At the back of a slicing head, a knob turns a 6 mm screw that shifts the knife unit to set slice thickness. This part stands on the unit's 4 mm slide plate and passes the push of that screw on to it, up to 50 N each way through a clip and the knob. Heights are from the plate's top face, sideways from its middle. The screw's axis is at 18 mm. The hood's back wall lies flat against the part's rear face and is held by an M5 thumb screw at 43 mm and two M3 screws at 16 mm, 18 mm either side. From below, two M4 x 12 countersunk screws come through the plate, 25 mm either side and 8 mm in front of the part's rear face. It sits under the hood, dry, and moves with the head. 150 a year.

Five threads and a bearing hole in one small part call for solid material rather than sheet. A length of 50 x 15 flat aluminium bar, sawn off, milled to size and drilled, has them all, and it keeps the moving head light. Under the hood it needs no stainless.

The block is 64 mm wide, 49 high and 14 thick. The width leaves 7 mm outside the M4 screws' axes, and the height 6 mm above the thumb screw's axis. At 14 mm thick, there are at least 4 mm of wall beside the M4 threads that rise from below. They are 10 mm deep, and the screws use 8 of that, two diameters.

The setting screw turns in a plain 6.1 mm hole. Its clip runs on the flat front face, so the block takes the push without a separate bearing.

CAD program (FreeCAD, mm):

```python
"""Knob stand. The slide plate's top face is at z = -24, and the part's rear face at y = -184.5."""

import math
import FreeCAD as App
import Part
from FreeCAD import Vector

PITCH = {3: 0.5, 4: 0.7, 5: 0.8, 6: 1, 8: 1.25, 10: 1.5, 12: 1.75, 16: 1.5, 20: 1.5}
SLIDE_LOW = -28
SLIDE_T = 4
SLIDE_TOP = SLIDE_LOW + SLIDE_T
KNIFE_PLATE_Y = (-78, -70)
STAND_Y = (-184.5, -170.5)
SLIDE_SCREWS = [(x, y) for x in (-25, 25) for y in (-27, sum(KNIFE_PLATE_Y) / 2, -176.5)]
SETTING_Z = -6
REAR_KNOB_Z = 19
HOOD_BACK_SCREWS = [(-18, -8), (18, -8)]


def holes(axis, a, b, d, points):
    """Cylinders of diameter d from a to b along an axis."""
    a, b = sorted((a, b))
    if axis == "y":
        return [Part.makeCylinder(d / 2, b - a, Vector(x, a, z), Vector(0, 1, 0)) for x, z in points]
    return [Part.makeCylinder(d / 2, b - a, Vector(x, y, a)) for x, y in points]


def tapped(axis, mouth, end, d, points):
    """Blind threads, drilled two pitches deeper."""
    drill_end = end + math.copysign(2 * PITCH[d], end - mouth)
    return (holes(axis, mouth, end, d, points)
            + holes(axis, mouth, drill_end, round(d - PITCH[d] + 0.01, 1), points))


def make_knob_stand():
    part = Part.makeBox(64, STAND_Y[1] - STAND_Y[0], REAR_KNOB_Z + 6 - SLIDE_TOP,
                        Vector(-32, STAND_Y[0], SLIDE_TOP))
    cuts = holes("y", *STAND_Y, 6.1, [(0, SETTING_Z)])
    cuts += holes("y", *STAND_Y, 5, [(0, REAR_KNOB_Z)])
    cuts += holes("y", *STAND_Y, 3, HOOD_BACK_SCREWS)
    cuts += tapped("z", SLIDE_TOP, SLIDE_TOP + 10, 4, SLIDE_SCREWS[2::3])
    for hole in cuts:
        part = part.cut(hole)
    return part.removeSplitter()


result = make_knob_stand()
Part.show(result)
```
